Datum: floor and vertical axis; x left, "ahead" toward the heading.

- Closes the back of a robot's neck and head from 450 mm up, over harness and screen electronics, and carries the emergency stop.
- Front shell: its inside is 139 mm wide at the narrowest, 745 mm up.
- Steel spine: rear face 216 mm ahead, M4 nuts at x = ±20, heights 500 and 835.
- Head bosses with 2.8 mm pilots at x = ±60: 186 mm ahead at height 945, and 133 mm ahead at 1,090.
- Behind it a fogger must lift and then draw out backward: first its tank, of 183 mm radius with its top at height 826, by 75 mm; then the rest, of 193 mm radius with its top at 603, by 112 mm.
- The screen leans back 20°, its centre 175 mm ahead at height 1,021; electronics reach 18 mm behind its face within x = ±50, and the display panel 7 mm beside that.
- Stop switch: 22 mm thread, 40 mm mushroom, body 28 mm deep; its panel 145 mm ahead at x = 64, height 985.
- Load: a 100 N slap on the stop. Damp, disinfectant. 1,000 a year.

One ABS moulding with 3 mm walls can follow the fogger, close the head and hold the switch. Its lower part is a piece of a cylinder of 196 mm radius, which leaves the fogger 3 mm to lift past. Its upper part is a flat back parallel to the screen, starting 23 mm behind the face and so clear of the electronics. The outline stays 0.3 mm inside the front shell.

The switch body is too deep for that flat back. It stands on a round pod, 46 mm across at its face, which brings the panel out to where a hand can strike it and gives the nut room inside.

Eight wells sink the screws down to spine and head bosses. The bosses at 945 mm lie 40 mm below the stop and take most of a slap; the upper pair steadies it.

Everything draws along the heading. The sprue stands at 770 mm, on the hidden inner face, and is drilled off.

The part in CadQuery (millimetres):

```python
"""Rear closure. Closes the back of neck and head, and carries the emergency stop."""

import math
import cadquery as cq

WALL = 3.0
SEAM = 0.3
DECK_Z = 310.0
SPINE_T = 2.0
SPINE_Y = -218.0
CLOSURE_BOSSES = [(x, z) for z in (500.0, 835.0) for x in (-20.0, 20.0)]
BODY_R = 248.0
COLLAR_R = 196.0
SIDE_DRAFT = 1.5
NECK_Y, SHOULDER_X, SHOULDER_Z, SHOULDER_ANGLE = -200.0, 185.0, 432.0, 23.5
NECK_ARCS = [(100, -35), (350, -12), (620, -22), (710, -11.5), (450, 20), (105, 12.5), (17, 67)]
FACE_TILT, FACE_Y, FACE_Z, HEAD_DEPTH = 20.0, -175.2, 1021.5, 26.0
FACE = cq.Plane(
    origin=(0, FACE_Y, FACE_Z),
    xDir=(1, 0, 0),
    normal=(0, -math.cos(math.radians(FACE_TILT)), math.sin(math.radians(FACE_TILT))),
)
HEAD_BOSSES = [(x, y, z) for y, z in ((-133.0, 1090.0), (-186.0, 945.0)) for x in (-60.0, 60.0)]  # the lower pair takes a blow on the emergency stop
STOP_X = 64.0
STOP_Y = -145.0
STOP_Z = 985.0
STOP_D = 22.0
POD_D = 46.0
POD_H = 36.0
POD_DRAFT = 3.0
GATE_HOLE_D = 6.0  # drilled where the sprue stood
CLOSURE_Z, CLOSURE_GATE_Z = 450.0, 770.0
PANEL_PLAY = 0.5


def turned(point, *corners):
    """A half section of (r, y) corners, revolved about the line through point along Y."""
    return cq.Workplane("XY", origin=point).polyline(corners).close().revolve(360, (0, 0, 0), (0, 1, 0))


def disc(point, d, length):
    """A round bar from point along the heading; a negative length runs aft."""
    return cq.Workplane("XZ", origin=point).circle(d / 2).extrude(length)


def side_growth(y):
    """How much shoulders, neck and head have grown by their draft at that y."""
    return (y - NECK_Y) * math.tan(math.radians(SIDE_DRAFT))


def silhouette(depth):
    """Shoulders, neck and head as a drafted bar along the heading."""
    out = BODY_R + 30
    low = SHOULDER_Z - (out - SHOULDER_X) * math.tan(math.radians(SHOULDER_ANGLE))
    x, z, heading = SHOULDER_X, SHOULDER_Z, 180 - SHOULDER_ANGLE
    flank = [(x, z)]
    for radius, turn in NECK_ARCS:
        chord = 2 * radius * math.sin(math.radians(abs(turn) / 2))
        a = math.radians(heading + turn / 2)
        x, z, heading = x + chord * math.cos(a), z + chord * math.sin(a), heading + turn
        flank.append((x, z))
    profile = cq.Workplane("XZ", origin=(0, 10, 0)).moveTo(out, low).lineTo(*flank[0])
    for point in flank[1:] + [(-x, z) for x, z in reversed(flank)]:
        profile = profile.tangentArcPoint(point, relative=False)
    return (
        profile.lineTo(-out, low)
        .lineTo(-out, DECK_Z)
        .lineTo(out, DECK_Z)
        .close()
        .offset2D(side_growth(10) - depth, "intersection")
        .extrude(270, taper=SIDE_DRAFT)
    )


def fogger_room(grown):
    """What the neck leaves free behind it: a cylinder round the fogger, cut off by the back of the head."""
    head = cq.Workplane(FACE).workplane(offset=grown - HEAD_DEPTH).rect(2000, 2000).extrude(500)
    return cq.Workplane("XY", origin=(0, 0, CLOSURE_Z)).circle(COLLAR_R + grown).extrude(900).cut(head)


CLOSURE_CUPS = [(x, SPINE_Y + SPINE_T, z) for x, z in CLOSURE_BOSSES] + HEAD_BOSSES


def stop_pod(depth):
    """All that lies deeper than depth in the emergency stop's pod."""
    r = POD_D / 2 - depth
    foot_r = r + (POD_H - depth) * math.tan(math.radians(POD_DRAFT))
    pod = turned((STOP_X, STOP_Y, STOP_Z), (0, -depth), (r, -depth), (foot_r, -POD_H), (0, -POD_H))
    return pod.faces(">Y").edges().fillet(4 - depth)


drilled = True

part = fogger_room(WALL)
for p in CLOSURE_CUPS:
    part = part.union(turned(p, (0, 0), (6.4, 0), (6.8, 30), (0, 30)))
part = part.cut(fogger_room(0).cut(stop_pod(0))).cut(stop_pod(WALL))
# The wells in which the closure's screws sit
for p in CLOSURE_CUPS:
    part = part.cut(turned(p, (0, 2.5), (4.3, 2.5), (4.7, 32), (0, 32)))
part = part.cut(disc((STOP_X, STOP_Y, STOP_Z), STOP_D + PANEL_PLAY, WALL))
part = part.intersect(silhouette(WALL + SEAM))
for p in CLOSURE_CUPS:
    part = part.cut(disc(p, 4.5, -3))
if drilled:
    part = part.cut(disc((0, -190, CLOSURE_GATE_Z), GATE_HOLE_D, 15))

result = part
```
